Under a drone's thin wooden tailplane hang two standard servos, each lying on its side to keep it shallow, and each needs a seat that bonds to the flat surface and lets the servo be changed with a screwdriver; that makes 48 seats a year. The servo's case is 40 x 20 mm and 36 mm deep along its shaft, with lugs 54 mm across, 2.5 mm thick, whose undersides are 9.5 mm below the case's top and whose four holes lie on 48 x 10 mm. Its 2.5 mm lead leaves one of the case's 20 mm wide ends, 31 mm below the top. At stall it gives 0.29 N m through a 20 mm arm, a pull of 14.5 N that acts up to 30 mm from the case's face on the tailplane side.

The tailplane is too thin to hold screws well, so the seat spreads the load by glue and provides the screw holes itself. It is printed in nylon powder, which takes self-tapping screws repeatedly and needs no tooling.

The base is 54 x 44 mm and 1.5 mm thick. The pull at 31.5 mm from the glue gives 457 N mm, which peels at about 0.02 MPa, so the wood's surface is in no danger. The base runs 8 mm past the case's end, and that adds glue area.

Two posts rise from it, 40.4 mm apart, so the case slips between them with 0.2 mm each side. Each is 6.8 mm wide, 18 mm high and 8 mm deep along the shaft. The lugs bear on their ends.

The four 1.8 mm holes suit 2.2 mm tapping screws. A 9.5 mm screw passes the lug and bites 7 mm. Once they are removed and the arm's link is undone, the servo comes straight down from the tailplane, out between the posts. It can't be drawn out along its shaft, because its lead would meet a post after 12 mm.

The model, in CadQuery:

```python
"""Servo cradle. Takes a standard servo lying on its side: 40 x 20 case, lugs on 48 x 10. The servo's shaft is parallel to z and 10 mm to one side of it, its lugs bear on z = 0, and the tailplane's surface is y = -11.5."""

import cadquery as cq

SERVO = (40, 20, 36)
SERVO_LUGS, LUG_T, LUG_DOWN = (48, 10), 2.5, 7
CRADLE_T = 1.5
RAIL = (8, 12)

LUG_SPAN, POST = 54, 8
POST_W = (LUG_SPAN - SERVO[0] - 0.4) / 2

plate = (
    cq.Workplane("XY", origin=(0, -(SERVO[1] + CRADLE_T) / 2, LUG_DOWN + LUG_T))
    .rect(LUG_SPAN, CRADLE_T)
    .extrude(-(SERVO[2] + RAIL[0]))
)
posts = (
    cq.Workplane("XY", origin=(0, -1, 0))
    .rarray(LUG_SPAN - POST_W, 1, 2, 1)
    .rect(POST_W, SERVO[1] - 2)
    .extrude(-POST)
)
lug_holes = (
    cq.Workplane("XY")
    .rarray(*SERVO_LUGS, 2, 2)
    .circle(1.8 / 2)
    .extrude(-POST)
)

result = plate.union(posts).cut(lug_holes)
```
